Four motor wires, each 1.6 mm in diameter, leave a small servo motor through a notch in its rear bracket. Close that notch to IP40 and protect the wires from its edges. The air carries some oil mist.

Take the housing's rear end as datum. The bracket is pushed on from behind, and its notch is then closed by the housing. The notch is 3.1 mm deep along the shaft, 9.4 mm wide at the outside (12.65 mm from the axis) and 11.2 mm wide at the inside (10.65 mm). These are its widths at the floor; casting draft adds 0.09 mm on each side at the housing.

The wires lie side by side at 2 mm pitch, centred on the notch. Three are already soldered inside when the bracket comes, and their centres lie 1.7 mm behind the datum. The fourth, at one end of the row, arrives with the bracket, 2.3 mm behind the datum.

Resin is cast against the inside face. Outside, 3 mm is free, and beyond it the wires turn to the rear. Quantity: 10,000 a year.

Rubber can fill an as-cast notch and seal by squeeze, and NBR stands the oil mist. It is pressed in a mould, with a slide for the wire ways.

The body follows the notch, wider inside than outside, so a pull on the wires wedges it tighter. At its free size it is 0.4 mm taller than the notch. On each side it is 0.2 mm larger at the notch's floor and, because of the draft, 0.11 mm larger at the housing. The bracket takes up this squeeze as it is pushed on.

Three wires are in place early, so they get closed 1.6 mm holes and the grommet is threaded onto them. The fourth comes later from behind and can't be threaded. It gets a groove that is open to the rear, and the bracket's floor closes it.

An outside apron, 1.8 mm thick and 11.4 mm wide, overlaps the notch's edges by 1 mm on each side. It also runs 3.5 mm forward beside the housing, so a wire that is bent forward lies on rubber. Toward the rear, the three closed holes keep 0.6 mm of rubber behind their wires.

The fourth wire has no rubber behind it, because its groove must be open to the rear. It lies on the bracket's floor and bends to the rear over the notch's metal edge, where a sharp corner or flash would cut into its insulation. The grommet can't prevent that, so the bracket's designer is asked to round this outer edge of the floor to 0.5 mm and keep it free of flash. The fourth wire's protection rests on that radius. The bracket as drawn still has a sharp edge there and doesn't protect this wire, so its drawing must call for the radius before the parts are made. About 1.5 mm of the floor's 2 mm is left for the rubber to seal on, so the grommet needs no change to suit.

The part in CadQuery (millimetres):

```python
"""Wire grommet. It is threaded on U, V and W and bonded to the potting; an apron lies on the housing. It is built at its free size;
the rear bracket slides over it, lays the earth wire in its groove and squeezes it on the housing's end."""

from math import copysign
import cadquery as cq

FRAME = 25
REAR_AT = 46.5
SPIGOT_BORE = 21.3
REAR_FRAME = 25.3
SQUEEZE = 0.2  # on each rubber face that seals
REAR_FLOOR = 3.1
NOTCH_OUT, NOTCH_IN = 9.4, 11.2  # the grommet's dovetail, at the outside and at the inside
CORE_D = 1.6
CORE_PITCH = 2
CORES_AT = 48.2
GROMMET_OUT, GROMMET_W, APRON_L = 1.8, 11.4, 3.5
GROMMET_IN_X = SPIGOT_BORE / 2
EARTH_Y, *PHASE_YS = [k * CORE_PITCH for k in (1.5, 0.5, -0.5, -1.5)]  # earth, U, V, W from the top
EARTH_AT = REAR_AT + REAR_FLOOR - CORE_D / 2  # the earth wire lies on the floor of the rear bracket's notch


def dovetail():
    """The plan of the notch that holds the motor wires' grommet in the near wall."""
    outer, inner = -REAR_FRAME / 2, -GROMMET_IN_X
    a, b = NOTCH_OUT / 2, NOTCH_IN / 2
    return [(outer, -a), (inner, -b), (inner, b), (outer, a)]


def wire_ways():
    """The grommet's section at the wires, seen along them: holes for U, V and W, and a groove for earth that is open to the rear."""
    return (
        cq.Sketch()
        .push([(y, CORES_AT - REAR_AT) for y in PHASE_YS])
        .circle(CORE_D / 2)
        .reset()
        .push([(EARTH_Y, EARTH_AT - REAR_AT)])
        .circle(CORE_D / 2)
        .reset()
        .push([(EARTH_Y, EARTH_AT - REAR_AT + CORE_D / 2)])
        .rect(CORE_D, CORE_D)
        .reset()
        .clean()
    )


apron = (
    cq.Workplane("XY", origin=(-REAR_FRAME / 2 - GROMMET_OUT, 0, -APRON_L))
    .box(GROMMET_OUT, GROMMET_W, REAR_FLOOR + APRON_L, centered=(False, True, False))
    .edges("|Z and <X")
    .fillet(1)
)

grommet = (
    cq.Workplane("XY")
    .workplane(offset=-2 * SQUEEZE)
    .polyline([(x, y + copysign(SQUEEZE, y)) for x, y in dovetail()])
    .close()
    .extrude(REAR_FLOOR + 2 * SQUEEZE)
    .union(apron)
    .cut(cq.Workplane("YZ").placeSketch(wire_ways()).extrude(-FRAME))
)

result = grommet
```
